- Datum: the end face of the magnets, and the rotor's axis.
- Eight arc magnets, 38° wide, radius 14.05 to 17, are bonded round a servo motor's shaft at 45° pitch. One ring at each end must space them evenly and set their angle to the shaft.
- Shaft seat: 27 mm across, 5 long, with a flat 13 from the axis; bonded. One magnet is centred on the flat's side.
- The ring must not short the magnets' flux.
- The rotor is balanced by adding putty at both ends, which must stay in at 4,500 rpm.
- Room: the stator's bore is 36 mm.
- About 100 °C in service.
- 40,000 a year.

A non-magnetic piece with fine fingers, 40,000 times a year, is a moulding. PBT with 30 % glass stands the heat and holds its shape.

Eight fingers reach 4 mm between the magnets. The gap there is 7°, about 1.7 mm at the inner radius, so the fingers are 1.6 mm wide. They are 2.6 mm deep and stay below the magnets' outer face.

The ring is 34 mm across, like the magnets, and 5 mm long. A flat in its bore meets the shaft's flat and sets the angle. The bore has 0.04 mm of play for the adhesive.

The back has eight curved pockets, 1.8 mm wide and 4 deep, each with 24° between the centres of its round ends. Their outer wall holds the putty against centrifugal force, and 1 mm of floor remains. All walls have draft, and the mould parts at the magnets' face.

The part in build123d (millimetres):

```python
"""Magnet ring. Its face toward the magnets on z = 0. Eight fingers space them, and eight pockets in its back take the balancing putty"""

from build123d import *

DRAFT_PLASTIC = 1
GLUE = 0.02
POLES = 8
MAGNET_SEAT_D = 28
MAGNET_D = 34
RING_SEAT_D, RING_FLAT, MAGNET_RING_L, FINGER, PUTTY_W, PUTTY_ARC = 27, 13, 5, (2.6, 1.6, 4), 1.8, 24

deep, wide, long = FINGER
with BuildPart() as ring:
    with BuildSketch():
        Circle(MAGNET_D / 2)
    extrude(amount=-MAGNET_RING_L, taper=DRAFT_PLASTIC / 2)
    with BuildSketch():
        Circle(RING_SEAT_D / 2 + GLUE)
        with Locations((RING_FLAT + GLUE, 0)):
            Rectangle(2, RING_SEAT_D, align=(Align.MIN, Align.CENTER), mode=Mode.SUBTRACT)
    extrude(amount=-MAGNET_RING_L, taper=-DRAFT_PLASTIC / 2, mode=Mode.SUBTRACT)
    with BuildSketch(), PolarLocations((MAGNET_SEAT_D + MAGNET_D) / 4, POLES, 180 / POLES):
        Rectangle(deep, wide)
    extrude(amount=long, taper=DRAFT_PLASTIC)
    with BuildSketch(Plane.XY.offset(-MAGNET_RING_L)), PolarLocations(0, POLES):
        SlotArc(CenterArc((0, 0), (RING_SEAT_D + MAGNET_D) / 4, (360 / POLES - PUTTY_ARC) / 2, PUTTY_ARC), PUTTY_W)
    extrude(amount=MAGNET_RING_L - 1, taper=DRAFT_PLASTIC, mode=Mode.SUBTRACT)

result = ring.part
```
